For the back of a pocket knife I need an awl that pierces leather and then draws a 2 mm thread through the hole. It opens square to the handle, so that the palm pushes straight behind it.

The pivot is the datum: a 2.2 mm pin, with x along the awl. Folded, a spring seat lies at y = -2.7. Open, a quarter turn later, the seat lies at x = -2.7 and a step of the same spring at y = 2.7 stops the awl. The seat can give 0.5 mm while it turns, and the awl's tang must get past the step.

The gap between liners is 1.48 mm; leave 0.04 mm of play. Folded, it has 46 mm of length from the pivot, and past x = 10 it must stay above y = -2.9. It is used outdoors. Quantity: 50,000 a year.

A squared tang gives the two rest positions. Its flats lie 2.7 mm from the pivot. The corner that crosses the seat is cut to a 3.2 mm radius, which uses the 0.5 mm of give, and the other corner is rounded about the pivot so that it passes the step.

The awl is blanked from 420 stainless, hardened and ground to 1.44 mm. It reaches 39 mm. Both sides of the point are ground at 55° from one face. On the side that folds toward the spring the bevel runs right out, so that its edge has no land and cuts its way in as the awl is turned. Even a land of 0.15 mm there would be too blunt to cut, and the awl would have to be forced through the leather. The other bevel does keep a land of 0.15 mm, because folded it faces the hand that grips the knife.

The eye is 2.7 mm, room for a 2 mm thread, and sits just behind the point so that the thread goes through early. Its rim is chamfered to 3.2 mm on one face. Only about 0.65 mm of metal is left beside it, less than half the thickness. A punch would tear that, so the eye is drilled.

The part in CadQuery (millimetres):

```python
"""Awl."""

import math
import cadquery as cq

spring_t = 1.48
side_play = 0.04  # tools are ground this much thinner than their springs, and run oiled
tool_t = spring_t - side_play
back_pin_d = 2.2
pin_play = 0.1
back_hole_d = back_pin_d + pin_play
cam_corner = 0.4
back_flat, back_lift = 2.7, 0.5
awl_eye, awl_eye_d, awl_chamfer_d, awl_bevel, awl_land = (33.6, 0.3), 2.7, 3.2, 55, 0.15
awl_point = [(35.4, -1.8), (39.3, 0.1), (35, 2.5)]
awl_lands = [-0.01, awl_land]  # the side that folds toward the spring is ground just past its edge, which leaves it sharp


def outline(corners, t):
    """A flat blank with straight sides and rounded corners, each (x, y, radius)."""
    body = cq.Workplane("XY").polyline([c[:2] for c in corners]).close().extrude(t)
    for x, y, r in corners:
        if r > 0:
            body = body.edges(cq.selectors.NearestToPointSelector((x, y, t / 2))).fillet(r)
    return body


def cammed(body, r, t):
    """A blank whose end is cut to a cam of radius r about the pin, with eased corners."""
    waste = (
        cq.Workplane("XY")
        .box(3 * r, 3 * r, t, centered=(False, True, False))
        .translate((-3 * r, 0, 0))
        .cut(cq.Workplane("XY").circle(r).extrude(t))
    )
    return (
        body.cut(waste)
        .edges("|Z")
        .filter(lambda e: e.Center().x < 0 and abs(math.hypot(e.Center().x, e.Center().y) - r) < 1e-4)
        .fillet(cam_corner)
    )


def bevel(a, b, z, angle, run_out=1):
    """What the wheel takes off left of the edge from a to b, rising from z and run out past both ends."""
    start, way = cq.Vector(*a, z), cq.Vector(*b) - cq.Vector(*a)
    slope = math.tan(math.radians(angle))
    top = tool_t - z + 0.05
    plane = cq.Plane(
        origin=start - way.normalized() * run_out,
        xDir=cq.Vector(-way.y, way.x, 0),
        normal=way,
    )
    return (
        cq.Workplane(plane)
        .polyline([(-0.5, -0.5 * slope), (top / slope, top), (-0.5, top)])
        .close()
        .extrude(way.Length + 2 * run_out)
    )


# The squared tang: one corner is the cam, the other is rounded about the pin to pass the spring's step.
awl_corners = [
    (-back_flat, back_flat, back_flat),
    (-back_flat, -back_flat, 0),
    (3, -back_flat, 2),
    (7, -0.3, 3),
    (*awl_point[0], 2),
    (*awl_point[1], 0.1),
    (*awl_point[2], 2),
    (6, back_flat, 0),
]

part = cammed(outline(awl_corners, tool_t), back_flat + back_lift, tool_t)
part = part.faces(">Z").workplane(origin=(0, 0, tool_t)).hole(back_hole_d)
part = part.faces(">Z").workplane(origin=(*awl_eye, tool_t)).cskHole(awl_eye_d, awl_chamfer_d, 90)
for a, b, land in zip(awl_point, awl_point[1:], awl_lands):
    part = part.cut(bevel(a, b, land, awl_bevel))

result = part
```
